This rib gives a drone's outer wing panel its section 265 mm out from the joint. Distances run forward from the trailing edge and up from the chord plane. The wing there has a 365 mm chord and reaches 34.6 mm up and 19.3 mm down, under 0.6 mm skins. A 30 mm square spar passes through, centred 254 mm forward and 3.5 mm up. A nose strip ends 359.6 mm forward, and a rear spar begins 95 mm forward. The aileron's 3 mm lead runs through 208 mm forward, 8 mm up. In a 4 g gust with a factor of 1.5, about 140 N of lift passes from the skins to the spar. We need 80 a year, as light as they can be.

Lift reaches the spar as shear in a thin web, and the skins need an accurate edge to be glued to. Laser-cut plywood, 3 mm thick, gives both and costs little at 80 a year.

The outline lies 0.75 mm inside the wing's surface: 0.6 mm for the skin and 0.15 mm for glue. It fills the space between nose strip and rear spar.

The spar passes through a closed square hole, 0.15 mm larger a side, so the rib can be threaded on and glued all round. About 15 mm of wood remains above the spar and 6 mm below. Even if the whole 140 N crossed there, the shear would be 140/(21 × 3) = 2.2 MPa.

So there is wood to spare, and five round holes take it out, from 14 to about 37 mm across. Each leaves about 6 mm or more to the skins and to the spar's hole. The largest leaves the least wood, about 12 mm above and below it together. Even the whole 140 N there would give 140/(12 × 3) = 3.9 MPa, and birch plywood bears about 9 MPa. The one just behind the spar passes the aileron's lead.

The model, in build123d:

```python
"""Wing rib A, drawn flat: x runs aft from the trailing edge, so that places forward of it are negative, y up from the chord plane, and z through the thickness."""

import math
from bisect import bisect
from dataclasses import dataclass, replace
from functools import cache
from itertools import pairwise, product as pairs
from build123d import *

HANDS = (-1, 1)  # left, right
UPPER, LOWER = 1, -1
THROUGH = 600  # reach of a cut that goes right through
SEAM = 0.05
BOND = 0.15  # glue line under a formed skin
FIT = 0.1  # glue line, a side, between cut pieces


@dataclass(frozen=True)
class Panel:
    """A flying surface: x along the span, y aft from its straight trailing edge, z up from the chord plane. Pairs are (upper, lower)."""

    stations: tuple  # (x, chord, height above the chord plane, depth below it)
    crest: tuple  # share of the chord at which each side is fullest
    slope: tuple  # of the flat rear flanks
    flat: tuple  # how far ahead of the trailing edge they begin
    skin: float
    flap: float  # chord of the control surface
    flap_span: tuple = ()
    throw: float = 0  # its travel each way
    servo: tuple = ()  # x and y of its servo well

    @property
    def edge(self):
        """Half the thickness of the trailing edge."""
        return self.skin - SEAM

    @property
    def span(self):
        return self.stations[0][0], self.stations[-1][0]

    @property
    def bay(self):
        """y at which the fixed skins end ahead of the control surface."""
        return -self.flap - HINGE_GAP / 2

    def mirrored(self):
        return replace(self, stations=tuple((-x, *rest) for x, *rest in self.stations[::-1]),
                       flap_span=(-self.flap_span[1], -self.flap_span[0]), servo=(-self.servo[0], self.servo[1]))

    def size(self, x):
        """Chord, height and depth at x."""
        k = min(max(bisect([s[0] for s in self.stations], x), 1), len(self.stations) - 1)
        a, b = self.stations[k - 1], self.stations[k]
        return [u + (v - u) * (x - a[0]) / (b[0] - a[0]) for u, v in zip(a[1:], b[1:])]

    def rear(self, y, side, inset=0):
        """z of a flat rear flank."""
        slope = self.slope[side < 0]
        return side * (self.edge - slope * y - inset * math.hypot(1, slope))

    def poles(self, x, side, inset):
        """Control points of the nose curve and of the back curve of one side."""
        k = side < 0
        chord, *highs = self.size(x)
        nose, crest, high = inset - chord, -chord * (1 - self.crest[k]), side * (highs[k] - inset)
        corner = -side * (high - self.rear(0, side, inset)) / self.slope[k]
        return ([(nose, 0), (nose, high / 2), (nose + 0.38 * (crest - nose), high), (crest, high)],
                [(crest, high), (corner, high), (-self.flat[k], self.rear(-self.flat[k], side, inset))])

    def height(self, x, y, side, inset=0):
        """z of the surface."""
        for poles in self.poles(x, side, inset):
            if y < poles[-1][0]:
                return bezier(poles, solve(lambda t: bezier(poles, t)[0] - y, 0, 1))[1]
        return self.rear(y, side, inset)

    def flank(self, x, side, inset, end):
        nose, back = self.poles(x, side, inset)
        return [Edge.make_bezier(*nose), Edge.make_bezier(*back), Edge.make_line(back[-1], (end, self.rear(end, side, inset)))]

    def outline(self, x, inset=0, end=0):
        """The aerofoil at x, from the leading edge to y = end, drawn flat."""
        tail = Edge.make_line((end, self.rear(end, UPPER, inset)), (end, self.rear(end, LOWER, inset)))
        return Face(Wire([*self.flank(x, UPPER, inset, end), tail, *self.flank(x, LOWER, inset, end)]))

    def half(self, x, side, inset=0, skirt=0):
        """One side of the aerofoil, closed on the chord plane or by a drafted skirt beyond it."""
        nose, end = inset - self.size(x)[0], skirt
        corners = [(end, self.rear(end, side, inset)), (end + skirt / 4, -side * skirt), (nose - skirt / 20, -side * skirt), (nose, 0)]
        return Face(Wire([*self.flank(x, side, inset, end), *(Edge.make_line(a, b) for a, b in pairwise(corners) if a != b)]))

    def sections(self, shape, start, stop):
        """shape(x), stood across the span at start, at stop and at each kink between."""
        kinks = [s[0] for s in self.stations[1:-1] if start < s[0] < stop]
        return [Plane.YZ.offset(x) * shape(x) for x in (start, *kinks, stop)]


WING_TE = 254
PANEL_SPAN = 1124
ROOT, TIP = (380, 36, 20), (318, 30, 17)  # chord, height, depth
HINGE_GAP = 2
WING_FOIL = dict(crest=(0.32, 0.22), slope=(0.185, 0.08), flat=(102, 150), skin=0.6, flap=88)
RIGHT = Panel(((0, *ROOT), (PANEL_SPAN, *TIP)), flap_span=(136, 980), throw=20, servo=(558, -170), **WING_FOIL)
SPAR_Y = -WING_TE
SPAR_W = 30
BOX_R = 1.5
OUTER_SPAR_Z = 3.5
REAR_SPAR_W = 6
RIB_T = 3
RIB_RIM = 6
NOSE_STRIP = (0.2, 2, 5)  # how far behind the leading edge the corners of the strip under its seam lie
WING_HOLES_Y = (-340, -298, -212, -168, -130)  # lightening holes; the middle one is the cable way
WELL = (62, 72)


def beside_well(panel):
    """x of the two ribs between which a servo well is bonded."""
    return panel.servo[0] - WELL[0] / 2 - FIT - RIB_T, panel.servo[0] + WELL[0] / 2 + FIT


OUTER_RIB_X = (262, *beside_well(RIGHT), 846, 1103)
PARTING_Z = 430
LEAN = 3
FUSELAGE = tuple((*row, PARTING_Z, up, down, 0) for *row, up, down in (
    (-312, 100, 263, 473, 3.5, 5), (-275, 101, 256, 477, 3.5, 5), (-235, 103, 250, 481, 3.5, 5), (-130, 104, 241, 488, 3.5, 5),
    (-40, 104, 240, 490, 3.5, 5), (120, 104, 240, 498, 3.5, 5), (240, 104, 246, 503, 3.5, 5), (330, 103, 260, 502, 3.4, 4.6),
    (450, 98, 288, 497, 3.2, 4), (680, 74, 338, 487, 2.8, 3), (920, 52, 376, 476, 2.5, 2.5), (1090, 34, 399, 463, 2.3, 2.3),
    (1140, 27, 406, 457, 2.2, 2.2)))
FIREWALL_Y = FUSELAGE[0][0]
FRAME_T = 6
CLEAT = 12
BELLY_BOSS, BELLY_CLEAT_Y = 8, -172
FLOOR_Z = 270
HUMP_TOP = 30
HUMP_FOOT = 92


def bezier(poles, t):
    while len(poles) > 1:
        poles = [tuple(u + (v - u) * t for u, v in zip(a, b)) for a, b in pairwise(poles)]
    return poles[0]


def solve(error, low, high):
    """Where the rising function error passes zero."""
    for _ in range(40):
        middle = (low + high) / 2
        low, high = (middle, high) if error(middle) < 0 else (low, middle)
    return low


def corners(pitch):
    return [(i * pitch[0] / 2, j * pitch[1] / 2) for i, j in pairs(HANDS, HANDS)]


def row_at(rows, y):
    """The row at y, on curves that pass through the given rows and never overshoot them."""
    rates = [[(v - u) / (b[0] - a[0]) for u, v in zip(a, b)] for a, b in pairwise(rows)]
    slopes = [rates[0], *([2 * p * q / (p + q) if p * q > 0 else 0 for p, q in zip(a, b)] for a, b in pairwise(rates)), rates[-1]]
    k = min(max(bisect([row[0] for row in rows], y), 1), len(rows) - 1) - 1
    h = rows[k + 1][0] - rows[k][0]
    t = (y - rows[k][0]) / h
    return [(1 + 2 * t) * (1 - t) ** 2 * a + t * (1 - t) ** 2 * h * p + t * t * (3 - 2 * t) * b + t * t * (t - 1) * h * q
            for a, b, p, q in zip(rows[k], rows[k + 1], slopes[k], slopes[k + 1])]


def arch_point(row, side, inset, turn):
    """x and z on one half of a hull section; turn runs from 0 on the right to pi on the left. The sides lean in, for draft."""
    _, half, bottom, top, mid, full_above, full_below, hump = row
    high, power = (top - mid - inset, 2 / full_above) if side > 0 else (mid - bottom - inset, 2 / full_below)
    rise = round(math.sin(turn), 12) ** power
    x = (half - inset - math.tan(math.radians(LEAN)) * high * rise) * math.copysign(abs(math.cos(turn)) ** power, math.cos(turn))
    ramp = min(max((HUMP_FOOT - abs(x)) / (HUMP_FOOT - HUMP_TOP), 0), 1)
    return x, mid + side * high * rise + (side > 0) * hump * ramp * ramp * (3 - 2 * ramp)


def hull_height(x, y, side, inset=0):
    """z of the deck or the belly."""
    row = row_at(FUSELAGE, y)
    return arch_point(row, side, inset, solve(lambda turn: x - arch_point(row, side, inset, turn)[0], 0, math.pi))[1]


def make_plate(outline, thickness):
    """A piece cut from sheet."""
    with BuildPart() as plate:
        with BuildSketch():
            add(outline)
        extrude(amount=thickness)
    return plate.part


def rib_outline(panel, x, spar, holes, span=None):
    """A rib from the nose strip to the rear spar, or over span. spar: y, z, width and height of the main spar; holes: y of the lightening holes."""
    inset = panel.skin + BOND
    start, stop = span or (inset - panel.size(x)[0] + NOSE_STRIP[-1] + FIT, panel.bay - REAR_SPAR_W - FIT)
    with BuildSketch() as rib:
        add(panel.outline(x, inset, stop))
        with Locations((start, 0)):
            Rectangle(stop - start, THROUGH, align=(Align.MIN, Align.CENTER), mode=Mode.INTERSECT)
        with Locations(spar[:2]):
            RectangleRounded(spar[2] + 2 * BOND, spar[3] + 2 * BOND, BOX_R, mode=Mode.SUBTRACT)
        for y in holes:
            room = min(y + panel.size(x)[0] - 3 * RIB_RIM, abs(y - spar[0]) - spar[2] / 2 - RIB_RIM)
            if room > RIB_RIM:
                top, bottom = (panel.height(x, y, side, inset) for side in (UPPER, LOWER))
                with Locations((y, (top + bottom) / 2)):
                    Circle(math.floor(min(top - bottom - 2 * RIB_RIM, 2 * room)) / 2, mode=Mode.SUBTRACT)
    return rib.sketch


OUTER_SPAR = (SPAR_Y, OUTER_SPAR_Z, SPAR_W, SPAR_W)


@cache
def make_outer_rib(k):
    return make_plate(rib_outline(RIGHT, OUTER_RIB_X[k] + RIB_T, OUTER_SPAR, WING_HOLES_Y), RIB_T)


y = [(y := FIREWALL_Y + FRAME_T + CLEAT / 2, math.floor(hull_height(0, y, LOWER)) - 1), (BELLY_CLEAT_Y, FLOOR_Z - CLEAT - BELLY_BOSS)]

result = make_outer_rib(0)
```
